Inside a robot arm's balancer, a piston squeezes two nested springs each time the arm leans. I need the tube around them.

From one end, these stack up along the axis: the base's spigot, 20 mm; the outer spring at rest, 678 mm; the piston, 25 mm; 5 mm of clearance; the head's spigot, 30 mm. Both spigots are 184.6 mm across and have a shoulder that meets the tube's end. The base stays on for good. The head must come off, and has twelve M8 threads round its spigot, 15 mm from the shoulder. The outer spring is 178 mm across. The piston slides 240 mm on a PTFE band, 184.6 mm across, every few seconds for years.

The ends are pulled apart with up to 17 kN. Screw heads on the neighbouring arm come within 107 mm of the axis. It works in flour dust, and we make 200 a year.

The stack adds up to 20 + 678 + 25 + 5 + 30 = 758 mm, which is the length.

A PTFE band lasts only on a smooth, round bore, so I start from cold-drawn cylinder tube in S355, 200 mm outside with an 8 mm wall. It is sawn to length and honed by 0.4 mm a side to 184.8 mm. That gives the band and spigots 0.2 mm of play, and the spring 3.4 mm all round. S355 also lets the base be welded on.

The 100 mm outer radius passes the neighbouring screw heads with 7 mm to spare. For the same reason the twelve holes for the head are countersunk, with the M8 heads 0.5 mm below the surface.

Strength is ample: through the row of holes about 3,480 mm² remains, so 17 kN gives 5 MPa. The wall is there for roundness, welding and the countersinks.

CAD program (FreeCAD, mm):

```python
"""Barrel. Of cold-drawn cylinder tube, honed."""

import FreeCAD as App
import Part
from FreeCAD import Vector

HONING = 0.4
BARREL_D = 200
BARREL_WALL = 8
BARREL_L = 758
HEAD_SPIGOT = 30
CLEAR = {3: 3.4, 4: 4.5, 5: 5.5, 6: 6.6, 8: 9, 10: 11, 12: 13.5, 16: 17.5, 20: 22}


def countersunk(d, depth, sink):
    """The cutter of a countersunk hole, with z pointing out of the face."""
    r, wide = d / 2, sink / 2
    floor = r - wide
    shank = Part.makeCylinder(r, depth + floor, Vector(0, 0, -depth))
    head = Part.makeCone(r, wide + 1, 1 - floor, Vector(0, 0, floor))
    return shank.fuse(head)


def radial(r, angle, z):
    """On the rim of a round piece, looking out."""
    turn = App.Placement(Vector(0, 0, 0), App.Rotation(Vector(0, 0, 1), angle))
    return turn * App.Placement(Vector(r, 0, z), App.Rotation(Vector(0, 1, 0), 90))


BARREL_BORE = BARREL_D - 2 * BARREL_WALL + 2 * HONING
SINK_D, SINK_DROP = 17.92, 0.5      # head of an M8 screw, ISO 10642


def head_screws(r, z):
    return [radial(r, 15 + 30 * k, z) for k in range(12)]


cutter = countersunk(CLEAR[8], BARREL_WALL + 1, SINK_D + 2 * SINK_DROP)
holes = [cutter.transformed(place.toMatrix())
         for place in head_screws(BARREL_D / 2, BARREL_L - HEAD_SPIGOT / 2)]

barrel = Part.makeCylinder(BARREL_D / 2, BARREL_L)
barrel = barrel.cut(Part.makeCylinder(BARREL_BORE / 2, BARREL_L))

result = barrel.cut(holes)
Part.show(result)
```
